- Keeps neighbouring rollers apart in a small, slow, greased crossed roller bearing.
- Rollers: 26, each 5 mm in diameter and 4.8 mm long, on a 50 mm circle. Each is square to the next.
- Datum: the shortest line between two neighbouring roller axes, 5.98 mm long. That leaves 0.98 mm between their surfaces.
- Channel: square, 4.99 mm across its flats, which lie at 45° to the bearing's axis. It curves round that axis, and its centre line passes 0.54 mm outside the middle of the datum line.
- Way in: an 8 mm radial hole in the outer race.
- Load: only the light push of the rollers along the channel.
- It must not turn over in the channel, even if all the train's play gathers at one place.
- One goes in each gap, so 52,000 are needed a year.

At 52,000 a year, with only a light push to carry in grease, a PA6 moulding fits. It is a disc 4 mm across. Centred in the 4.99 mm channel it would have 0.5 mm to each wall, but bedded on its rollers it sits 0.54 mm further in, which is 0.38 mm closer to each of the two inner walls. That leaves about 0.1 mm to these and 0.9 mm to the outer two, so it still clears.

Each side has a trough of 2.6 mm radius, slightly wider than the 2.5 mm roller. The two troughs cross at right angles, as the rollers do. The disc is 2.1 mm high, and 0.9 mm of web remains between the troughs.

That web leaves 0.08 mm of play in each gap, or 2.2 mm round the whole train. If it all gathers at one spacer, the rollers there stand 3.1 mm apart, less than the 4 mm disc, so it can't turn over.

The mould parts at mid-height. Each half forms one trough, and the rim has 2° of draft both ways.

The model, in build123d:

```python
"""Roller spacer. Seats on its two sides cross at right angles, like the rollers"""

from build123d import *

spacer_d, spacer_height, spacer_seat_r, spacer_draft = 4, 2.1, 2.6, 2
spacer_web = 0.9  # leaves the whole train 2.2 mm of play, too little for a spacer to turn over

with BuildPart() as spacer:
    with BuildSketch():
        Circle(spacer_d / 2)
    extrude(amount=spacer_height / 2, both=True, taper=spacer_draft)
    with Locations((0, 0, spacer_web / 2 + spacer_seat_r)):
        Cylinder(spacer_seat_r, 2 * spacer_d, rotation=(0, 90, 0), mode=Mode.SUBTRACT)
    with Locations((0, 0, -spacer_web / 2 - spacer_seat_r)):
        Cylinder(spacer_seat_r, 2 * spacer_d, rotation=(90, 0, 0), mode=Mode.SUBTRACT)

result = spacer.part
```
